A door on an outdoor terminal box is held open by a link. The link's free end carries an 8 mm shoulder pin with a head. Design the guide on the door in which this pin runs and which stops the door at 100°.

Datum: midway between two M4 bosses on the door's inside, 118 mm apart, in the plane of their ends. The hinge axis is upright, 122 mm to one side. The pin is upright too, and its centre runs 5 mm in front of the bosses' plane. Shut, it is 32.3 mm from the datum, away from the hinge; at 100° it is 39.1 mm toward the hinge. The pin's head bears from below on a level 14 mm above the bosses' centres; the link lies 4 mm above that level, with 0.8 mm of washers between it and the guide.

The door's skin is 7.5 mm behind the bosses' ends. The link is already in the box when the door is hung, and the pin must not come out in use. A 100 N gust at the door's edge puts 830 N into the link. 20,000 a year.

The pin runs in a plane square to the bosses' ends, so I bend one 3 mm blank: two ears on the bosses and a level bar between them with a slot. The slot is 8.3 mm wide, and its end toward the hinge is the stop. There 830 N on 8 × 3 mm gives 35 MPa of bearing pressure, little for S355.

Bending is too much for the ears and bar alone, though. Each ear can turn on its one screw, so the pull, 15.5 mm above the screws, puts 830 × 15.5 / 118 = 109 N up on one ear and down on the other, and bends the 6.35 × 3 mm strip behind the slot into an S. Over the strip's 77 mm that makes 109 × 77 / 2 = 4200 Nmm, or 440 MPa, and S355 yields at 355: on its own, the bar stays bent after such a gust. A stronger steel alone won't cure it: at the stop, only a neck of 4.9 × 3 mm between the slot's end and the gap joins that strip to its ear, and 109 × 45.5 = 5000 Nmm twists it. On 10.4 mm³ that is 480 MPa of shear, and even S700MC yields at about 400. So a strip of the same blank joins the ears' feet, in the ears' plane, from 7 mm below the screws to 3 mm above them. Standing on edge, 10 × 3 mm, it is 17 times as stiff as the strip behind the slot, so it keeps the ears from turning and takes some nine tenths of the bending. The last tenth puts 44 MPa on the strip behind the slot and 48 on the neck. Even with the whole pull on one ear, the strip on edge gets 109 × 111 = 12 100 Nmm on 50 mm³, or 242 MPa, which S355 bears. It lies 11 mm below the bar, clear of the pin's head, and in the flat blank some 2.5 mm from the bar's rear edge, room enough for a laser's cut.

Fitting is the awkward part, as the pin has a head and can't be dropped through the slot. I open the slot to the bar's front edge at its far end, 6 mm beyond where the pin lies with the door shut. The fitter offers up the door 6 mm off its place, slides it over the pin and moves it home. Once the hinge is pinned, the pin can't reach that mouth again.

The bar's rear edge stops 2 mm short of the door's skin, and 4 mm gaps free it from the ears so that they bend cleanly. After folding it is tumbled and zinc plated.

The model, in CadQuery:

```python
"""Stay rail. A slotted bar on two bent ears; one end of the slot stops the door. The stay's screw enters at the other, which it can't reach once the hinge is pinned.
The origin is midway between the bosses, in the plane of their ends; x points to the hinge, y up and z to the door's skin."""

import math
import cadquery as cq

CLEAR = {3: 3.4, 4: 4.5, 5: 5.5, 6: 6.6, 8: 9}
BOX_DEPTH = 101
DOOR_GAP = 6.5
DOOR_W = BOX_DEPTH + DOOR_GAP  # the door's inner face
DOOR_OPEN = 100
HINGE_U = 122
HINGE_W = DOOR_W - 3
STAY_L = 115
STAY_PIVOT = (82, 82)
STAY_SLOT_W = 95
STAY_V = -160
STAY_T = 3
STAY_BEND_R = 4.5
STAY_D = 8
STAY_SCREW_V = -174
STAY_RAIL_W = 100
STAY_RAIL_US = (-59, 59)
STAY_ENTRY = 6
STAY_RAIL_EDGES = (82, 105.5)
STAY_EAR = 14
STAY_RELIEF = 4
STAY_STRIP = 10  # height of the strip between the ears' feet


def stay_reach(angle):
    """How far from the hinge the stay's end lies along the door, at this opening."""
    u, w, turn = HINGE_U - STAY_PIVOT[0], HINGE_W - STAY_PIVOT[1], math.radians(angle)
    along, inward = u * math.cos(turn) - w * math.sin(turn), w * math.cos(turn) + u * math.sin(turn)
    return along + math.sqrt(STAY_L**2 - (inward - HINGE_W + STAY_SLOT_W) ** 2)


shelf, width = STAY_V - STAY_SCREW_V, STAY_D + 0.3
shut, wide = HINGE_U - stay_reach(0) - STAY_ENTRY - width / 2, HINGE_U - stay_reach(DOOR_OPEN) + STAY_D / 2
low, high, slot = (w - STAY_RAIL_W for w in (*STAY_RAIL_EDGES, STAY_SLOT_W))
inside, face = STAY_RAIL_US[1] - STAY_EAR / 2, shelf + STAY_T
bend = -STAY_T - STAY_BEND_R  # where the bends end, down the bar

# The bar, with a relief beside each ear's bend
part = cq.Workplane("XY", origin=(0, shelf, low)).box(
    2 * inside, STAY_T, bend - low, centered=(True, False, False)
)
panel = (
    cq.Workplane("XY", origin=(0, shelf, low))
    .box(2 * (inside - STAY_RELIEF), STAY_T, high - low, centered=(True, False, False))
    .edges("|Y and >Z")
    .fillet(3)
)
part = part.union(panel)

# The bent ears
ear = (
    cq.Workplane("YZ", origin=(-STAY_EAR / 2, 0, 0))
    .moveTo(-7, 0)
    .lineTo(shelf - STAY_BEND_R, 0)
    .tangentArcPoint((face, bend), relative=False)
    .lineTo(face, low)
    .lineTo(shelf, low)
    .lineTo(shelf, bend)
    .tangentArcPoint((shelf - STAY_BEND_R, -STAY_T), relative=False)
    .lineTo(-7, -STAY_T)
    .close()
    .extrude(STAY_EAR)
)
for u in STAY_RAIL_US:
    part = part.union(ear.translate((u, 0, 0)))

# The strip between the ears' feet, which keeps them from turning on their screws
strip = cq.Workplane("XY", origin=(0, -7, -STAY_T)).box(
    2 * inside, STAY_STRIP, STAY_T, centered=(True, False, False)
)
part = part.union(strip)

# Screw holes in the ears
holes = (
    cq.Workplane("XY")
    .pushPoints([(u, 0) for u in STAY_RAIL_US])
    .circle(CLEAR[4] / 2)
    .extrude(-STAY_T)
)

# The slot and the screw's way into it
track = (
    cq.Workplane("XZ", origin=(0, face, 0))
    .center((shut + wide) / 2, slot)
    .slot2D(wide - shut, width)
    .extrude(STAY_T)
)
entry = cq.Workplane("XY", origin=(shut, shelf, low)).box(width, STAY_T, slot - low, centered=False)

result = part.cut(holes).cut(track.union(entry))
```
